Four of these hold a chiller's water tank on its sheet-metal stand, so we need 6,000 a year.

Let z 0 be the stand's top face. The tank's underside is at z 3; its floor is HDPE, 4 thick, with a round hole of 16 for each foot. From below comes an M6 bolt, into a bought brass insert that is pressed in hot: body 9.1 across and 11 long overall, with a head of 14 × 1 that must end level with z 0.

The full tank weighs 100 N, shared by four. Water or glycol stands on the floor inside. It may not leak, and neither insert nor bolt may get wet.

The foot becomes part of the tank's wall, so it has to be weldable to it: HDPE again, injection moulded and spin-welded.

A flange of 30 fills the gap of 3 between stand and tank. It overlaps the 16 hole by 7 all round, and that ring is the weld. The weld melts about 0.5 off the flange, so it is moulded 3.5 thick; a flange of 3 would leave the tank's underside at z 2.5. A spigot goes up through the hole and centres the foot while it spins. It is 15.7 at the root, as one of 16 would have no play in the hole and could seize before the flange is down.

The bore for the insert is blind. It ends at z 11.5 and the spigot at z 14, so 2.5 of plastic keep the water off the brass. Round the insert the wall is 3.5. The bore is 8.7 at its mouth, which gives the body of 9.1 a bite of 0.2 a side there. A bore of 9 would give it only 0.05, less than the moulding's own scatter, so the insert could sit loose. A recess of 14 × 1 takes the insert's head, so the bolt pulls brass against steel and the soft plastic isn't clamped.

The load is only 25 N a foot; sealing sets the sizes. Spigot and bore have 0.75° of draft and leave the mould without slides.

The part in OpenSCAD (millimetres):

```openscad
// Tank foot. A blind boss, so that neither insert nor bolt is wetted.

$fn = 96;
eps = 0.01;

DRAFT = 0.75;
TANK_Z = [690, 918];
STAND_TOP = 687;

FOOT_D = 30;
FOOT_HOLE = 16;
SPIN_PLAY = 0.3;  // of the spigot in the hole, on the diameter
MELT = 0.5;  // what the weld takes off the flange
FOOT_H = 14;
INSERT_BORE = 8.7;  // at its mouth, for a body of 9.1
INSERT_L = 11;
INSERT_HEAD = [14, 1];  // diameter, depth

plate = TANK_Z[0] - STAND_TOP + MELT;  // as moulded

// A round that narrows upwards by the draft.
module drafted(d, h) {
    cylinder(h = h, d1 = d, d2 = d - 2 * h * tan(DRAFT));
}

module foot() {
    difference() {
        union() {
            cylinder(h = plate, d = FOOT_D);
            translate([0, 0, plate])
                drafted(FOOT_HOLE - SPIN_PLAY, FOOT_H - plate);
        }
        drafted(INSERT_BORE, INSERT_L + 0.5);
        translate([0, 0, -eps])
            cylinder(h = INSERT_HEAD[1] + eps, d = INSERT_HEAD[0]);
    }
}

foot();
```
